- Supports a 200 mm wafer cassette's right rear foot on an adapter plate, and keeps it from sliding outward.
- Datum: the upright wafer axis, 9.5 mm in front of the plate's centre, and the plate's top face; x right, y to the rear.
- The foot stands 4 mm above the plate. Its outer side must not pass x = 107, over a stretch from about y 98 to 123.
- The plate is 7 mm thick aluminium, with its side edge at x = 126.5, its rear edge at y = 151 and the corner between them rounded by 36 mm.
- Load: 90 N downward if the cassette lands here first.
- Operators set cassettes down by hand; the plastic foot slides on this piece. No particles, wiped with isopropanol.
- 300 a year.

A step gives both functions in one piece: a 4 mm high seat under the foot, and an 8 mm high rib beside it whose inner face lies at x = 107.

White acetal is kind to a plastic cassette, slides without grease and shows dirt. The shape is all flat faces, so it is milled from bar, and no mould has to be paid for at 300 a year.

The seat reaches 20 mm inward from the rib, to catch a foot that is set down off its place. The rib is 11 mm wide, because it also takes the two M3 screws, 16 mm apart. Their heads are sunk 3.5 mm, below anything that the cassette can touch. The whole block measures 31 × 26 mm and stays inside the plate's round corner. The seat's inner rear corner is cut off by 8 mm.

Sharp edges would shave the foot as it rubs over them, and shed particles. So the upper edges of seat and rib have a 0.5 mm chamfer, and so have the rims of the screw holes, which a foot set down on the rib slides across. Above the seat, 3.5 mm of the rib's inner face stays upright to hold the foot.

CAD program (CadQuery, mm):

```python
"""Right side block. The origin is its front inner corner on the plate's top, at x = 87, y = 97.5 from the brief's datum."""

import cadquery as cq

CLEAR = {2.5: 2.9, 3: 3.4, 4: 4.5, 5: 5.5, 6: 6.6, 8: 9}
COUNTERBORE = {3: 6.5, 4: 8, 5: 10, 6: 11, 8: 15}

SEAT_H = 4  # the cassette stands this far above the plate
SIDE_BLOCK = (31, 26, 8)
SIDE_RIB = 11
SIDE_CORNER = 8
EDGE = 0.5  # chamfer on the upper edges, which the foot rubs over
SIDE_BLOCK_SCREWS = [(SIDE_BLOCK[0] - SIDE_RIB / 2, y) for y in (5, 21)]

rib = (
    cq.Workplane("XY")
    .box(SIDE_RIB, SIDE_BLOCK[1], SIDE_BLOCK[2], centered=False)
    .translate((SIDE_BLOCK[0] - SIDE_RIB, 0, 0))
)

guide = (
    cq.Workplane("XY")
    .box(SIDE_BLOCK[0], SIDE_BLOCK[1], SEAT_H, centered=False)
    .edges("|Z and <X and >Y")
    .chamfer(SIDE_CORNER)
    .faces(">Z")
    .edges()
    .chamfer(EDGE)
    .union(rib)
    .faces(">Z")
    .workplane(origin=(0, 0, 0))
    .pushPoints(SIDE_BLOCK_SCREWS)
    .cboreHole(CLEAR[3], COUNTERBORE[3], 3.5)
    .faces(">Z")  # the rib's top, with the rims of its holes
    .edges()
    .chamfer(EDGE)
)

result = guide
```
